Design the piece that mounts a gear motor on the side of a conveyor.

- Datum: the drive shaft's axis and the outer face of the conveyor's side plate.
- The side plate is 5 mm thick, with four M5 threads at ±20 by ±20 mm round the axis. Its top edge is 39 mm above the axis, and nothing may stand above that.
- The motor's gear head is 90 mm square, with its centre 18 mm below the axis. Four M6 screws come through it at ±36.75 mm both ways from that centre, and stand out by 10 mm.
- A round pilot on the gear head, 33.9 mm across and 6 mm long, sits on the axis. The output shaft passes through.
- Load: 12 N m peak torque, a 4.4 kg motor with its weight about 120 mm out, and half of the chain's pull, since the gear head's shaft carries this end of the drive shaft. The sprocket's pitch radius is 37 mm.
- Wiped down. 120 a year.

The side plate has no threads on the motor's screw pattern, so I put a flat plate between them: it is screwed to the conveyor first, and the motor then covers those screws. They must be countersunk for that.

The M6 screws stand 10 mm out of the gear head and set the thickness. At 11 mm they get 10 mm of thread and stop short of the side plate. An M5 × 16 screw through 11 mm also fills the side plate's 5 mm thread exactly.

The 34 mm bore takes the pilot with 0.1 mm of play and puts the motor's shaft on the axis. The plate is 96 mm wide and runs from 36 mm above the axis to 66 mm below, round the whole gear head and under the top edge. The torque is only 12 / (4 × 0.028) = 107 N on each M5 screw. The chain pulls with 12 / 0.037 = 324 N, and this end's half of it adds 162 / 4 = 41 N, which makes about 150 N across each screw. The motor's weight pulls at the upper two with about 43 × 120 / (2 × 40) = 65 N each, so aluminium will do. It is milled from plate, with bore and holes in one set-up so that they agree.

The model, in build123d:

```python
"""Motor plate."""

from itertools import product as pairs
from build123d import *

UP = (0, 0, 1)
DOWN = (0, 0, -1)
RIGHT = (1, 0, 0)
BACK = (0, 1, 0)
STANDING = (Align.CENTER, Align.CENTER, Align.MIN)
CLEAR = {3: 3.4, 4: 4.5, 5: 5.5, 6: 6.6, 8: 9, 10: 11, 12: 13.5}  # ISO 273, medium


def both(size):
    return (-size, size)


def grid(xs, ys, zs=0):
    """Every combination of the given coordinates."""
    return list(pairs(*(v if isinstance(v, (tuple, list)) else (v,) for v in (xs, ys, zs))))


def level(points, z):
    return [(p[0], p[1], z) for p in points]


FLANGE_SCREWS, FLANGE_T = grid(both(20), both(20)), 11
MOTOR_DROP, MOTOR_SCREWS = 18, grid(both(36.75), both(36.75))  # 90 mm gear head, PCD 104


def facing(point, way, x_dir=None):
    """A place whose z points along way."""
    return Location(Plane(point, x_dir=x_dir or (BACK if abs(way[0]) > 0.9 else Vector(RIGHT) - Vector(way) * way[0]), z_dir=way))


def moved(frame, points):
    return [tuple((frame * Pos(*p)).position) for p in points]


def hole(d, points, way, depth):
    with Locations(*[facing(p, way) for p in points]):
        Cylinder(d / 2, depth, align=STANDING, mode=Mode.SUBTRACT)


def countersunk(m, points, way, depth):
    """Clearance holes for ISO 10642 screws."""
    hole(CLEAR[m], points, way, depth)
    with Locations(*[facing(p, way) for p in points]):
        Cone(1.12 * m, CLEAR[m] / 2, 1.12 * m - CLEAR[m] / 2, align=STANDING, mode=Mode.SUBTRACT)


def seat(d, points, way, depth, lead=0.5):
    """Bores with a lead-in chamfer."""
    hole(d, points, way, depth)
    with Locations(*[facing(p, way) for p in points]):
        Cone(d / 2 + lead, d / 2, lead, align=STANDING, mode=Mode.SUBTRACT)


def outline(points, radius=0, plane=Plane.XY):
    """A face through points; a third number is that corner's own radius."""
    face = Face(Wire.make_polygon([(p[0], p[1], 0) for p in points]))
    for p in points:
        if r := p[2] if len(p) > 2 else radius:
            face = face.fillet_2d(r, [face.vertices().sort_by_distance((p[0], p[1], 0))[0]])
    return plane * face


def slab(points, thickness, radius=0, plane=Plane.XY, mode=Mode.ADD):
    extrude(outline(points, radius, plane), thickness, dir=plane.z_dir, mode=mode)


def oblong(xs, ys):
    return [(xs[0], ys[0]), (xs[1], ys[0]), (xs[1], ys[1]), (xs[0], ys[1])]


with BuildPart() as part:
    slab(oblong(both(48), (-MOTOR_DROP - 48, 36)), FLANGE_T, 5)
    seat(34, [(0, 0, FLANGE_T)], DOWN, FLANGE_T)
    countersunk(5, level(FLANGE_SCREWS, FLANGE_T), DOWN, FLANGE_T)
    hole(6, moved(Pos(0, -MOTOR_DROP), MOTOR_SCREWS), UP, FLANGE_T)

result = part.part
```
